Each end of each stator tooth in a 400 V motor needs a piece that carries the coil round the iron's edge; that makes 240,000 a year. Taking the stack's end face and the motor's axis as datums, the tooth is 10 mm wide and ends at a slot floor of 50.8 mm radius, and a notch 3.15 mm wide opens behind it at 55.7 mm. Towards the rotor the tooth widens to a shoe, 18.3 mm across at its back, which lies 40 mm from the axis along the tooth's middle; the slot's mouth between two shoes is 3 mm wide. Liners 0.5 mm thick lie on both flanks and the floor, and stand 3 mm out of the stack. A machine winds 60 turns of 0.71 mm wire under tension, and its needle needs 2.5 mm between coils that are 30° apart. At one end a ring board lies 13 mm above the stack; the bore for the rotor has a radius of 39.5 mm, the frame's bore round the coil ends one of 57.5 mm at its narrowest, and resin later buries everything.

At 240,000 a year this is a moulding, in glass-filled, flame-retardant PBT that stays stiff under the wire's pull.

The foot is as wide as the tooth and 3.2 mm high, so the liners lie along it with 0.2 mm to spare. Above it the saddle widens to 11 mm and covers their edges. Wire to iron is then 3 mm along the liner plus its 0.5 mm thickness. The saddle's corners are rounded by about 2 mm for the wire.

Two cheeks 1.6 mm thick hold the coil between radii of 42.1 and 50.3 mm. The outer one is 13 mm high and, at the board's end, carries it. It spans 13.6° to either side, which leaves the needle's 2.5 mm. The inner one stops at 11 mm.

A tab 2.9 mm wide drops 2.5 mm into the notch and keeps the piece in place before winding. A pocket from below leaves walls of 1.6 to 2.2 mm, so that the thick saddle doesn't sink.

CAD program (CadQuery, mm):

```python
"""Tooth insulator."""

from math import asin, cos, degrees, hypot, radians, sin, sqrt, tan
import cadquery as cq

TEETH = 12
TOOTH_W = 10
SHOE_BACK = 40
SLOT_MOUTH = 3
SLOT_FLOOR = 50.8  # a radius about the axis, so that the yoke is equally thick all along a slot
NOTCH_FLOOR = 55.7
TAB = (1.3, 2.9, 2.5)
LINER_T = 0.5
LINER_LAP = 3  # the liners stand so far out of the stack, along the insulators' feet: 3.5 mm of creepage from wire to iron
FOOT_H, SADDLE_R, CHEEK_H, CHEEK_T = LINER_LAP + 0.2, 2, 13, 1.6
SADDLE_H = FOOT_H + SADDLE_R
COIL_FROM = 42.1
COIL_TO = SLOT_FLOOR - LINER_T
NEEDLE_LANE = 2.5  # stays free between two coils, for the winder's needle


def polar(r, angle):
    return r * cos(radians(angle)), r * sin(radians(angle))


def slope(length, angle):
    return length * tan(radians(angle))


def front_side(z):
    return cq.Plane(origin=(0, 0, z), xDir=(1, 0, 0), normal=(0, 0, -1))


HALF_SLOT = 180 / TEETH
SHOE_HALF = slope(SHOE_BACK, HALF_SLOT) - SLOT_MOUTH / 2 / cos(radians(HALF_SLOT))

half, heel = TOOTH_W / 2 + LINER_T, NOTCH_FLOOR + TAB[0] + 0.2
inner, outer, reach = COIL_FROM - CHEEK_T, COIL_TO + CHEEK_T, HALF_SLOT - degrees(NEEDLE_LANE / 2 / COIL_TO)


def round_corners(wire, radius, chosen):
    """The wire with a radius at those corners for which chosen(x, y) is true."""
    face = cq.Face.makeFromWires(wire)
    corners = [v for v in face.Vertices() if chosen(v.X, v.Y)]
    return face.fillet2D(radius, corners).outerWire()


def side_angle(r, inset):
    """Where the side of the sector, moved inward by inset, meets the circle of radius r."""
    return reach - degrees(asin(inset / r))


def foot_outline(inset):
    """The tooth's outline with a stretch of a ring behind it, all walls moved inward by inset."""
    near, far, w = SLOT_FLOOR + inset, outer - inset, TOOTH_W / 2 - inset
    near_a, far_a = side_angle(near, inset), side_angle(far, inset)
    middle = (near_a + degrees(asin(w / near))) / 2
    neck = sqrt(near**2 - w**2)
    wire = (
        cq.Workplane("XY")
        .moveTo(inner + inset, -w)
        .lineTo(neck, -w)
        .threePointArc(polar(near, -middle), polar(near, -near_a))
        .lineTo(*polar(far, -far_a))
        .threePointArc((far, 0), polar(far, far_a))
        .lineTo(*polar(near, near_a))
        .threePointArc(polar(near, middle), (neck, w))
        .lineTo(inner + inset, w)
        .close()
        .val()
    )
    wire = round_corners(wire, 0.5 + inset, lambda x, y: abs(y) < TOOTH_W and x > inner + 1)
    wire = round_corners(wire, 0.3 - inset, lambda x, y: abs(y) > TOOTH_W and hypot(x, y) < outer - 0.1)
    return round_corners(wire, 0.5 - inset, lambda x, y: hypot(x, y) > far - 0.001 or x < inner + 1)


def cheek_outline(inset):
    """A stretch of a ring, all walls moved inward by inset."""
    near, far = COIL_TO + inset, outer - inset
    near_a, far_a = side_angle(near, inset), side_angle(far, inset)
    wire = (
        cq.Workplane("XY")
        .moveTo(*polar(near, -near_a))
        .lineTo(*polar(far, -far_a))
        .threePointArc((far, 0), polar(far, far_a))
        .lineTo(*polar(near, near_a))
        .threePointArc((near, 0), polar(near, -near_a))
        .wire()
        .val()
    )
    return round_corners(wire, 0.5 - inset, lambda x, y: True)


def drafted(outline, z, end, angle):
    """The outline drawn from height z to height end, with draft on all its walls."""
    start_wire = outline(0).moved(cq.Location((0, 0, z)))
    end_wire = outline(slope(abs(end - z), angle)).moved(cq.Location((0, 0, end)))
    return cq.Workplane(obj=cq.Solid.makeLoft([start_wire, end_wire], True))


def rounded_block(plane, x, length, width, radius, height, taper):
    """A tapered block with rounded corners, its middle at x."""
    profile = cq.Sketch().push([(x, 0)]).rect(length, width).reset().vertices().fillet(radius).reset()
    return cq.Workplane(plane).placeSketch(profile).extrude(height, taper=taper)


# Its foot has the tooth's outline, so that the liners lie against it; saddle and cheeks reach over their edges.
foot = drafted(foot_outline, FOOT_H, 0, 0.6)
saddle = (
    cq.Workplane("YZ", origin=(COIL_FROM - 1, 0, 0))
    .polyline([(-half, FOOT_H), (half, FOOT_H), (half - 0.05, SADDLE_H), (0.05 - half, SADDLE_H)])
    .close()
    .extrude(COIL_TO - COIL_FROM + 2)
    .edges("|X")
    .edges(">Z")
    .fillet(SADDLE_R - 0.1)
)
inner_cheek = rounded_block(
    cq.Plane(origin=(0, 0, FOOT_H)), inner + CHEEK_T / 2, CHEEK_T, 2 * SHOE_HALF, 0.5, CHEEK_H - 2 - FOOT_H, 1
)
cheek = drafted(cheek_outline, FOOT_H, CHEEK_H, 1)

heel_l = heel - SLOT_FLOOR + 1
heel_block = rounded_block(front_side(FOOT_H), heel - heel_l / 2, heel_l, 4, 0.8, FOOT_H, 0.6)
tab = rounded_block(front_side(0), NOTCH_FLOOR + 0.1 + TAB[0] / 2, TAB[0], TAB[1], 0.3, TAB[2], 2)

# cored from the iron's side
core = rounded_block(
    cq.Plane(origin=(0, 0, 0)),
    (COIL_FROM + COIL_TO) / 2,
    COIL_TO - COIL_FROM,
    TOOTH_W - 2 * CHEEK_T,
    1,
    SADDLE_H - CHEEK_T,
    2,
)

result = foot.union(saddle).union(inner_cheek).union(cheek).union(heel_block).union(tab).cut(core)
```
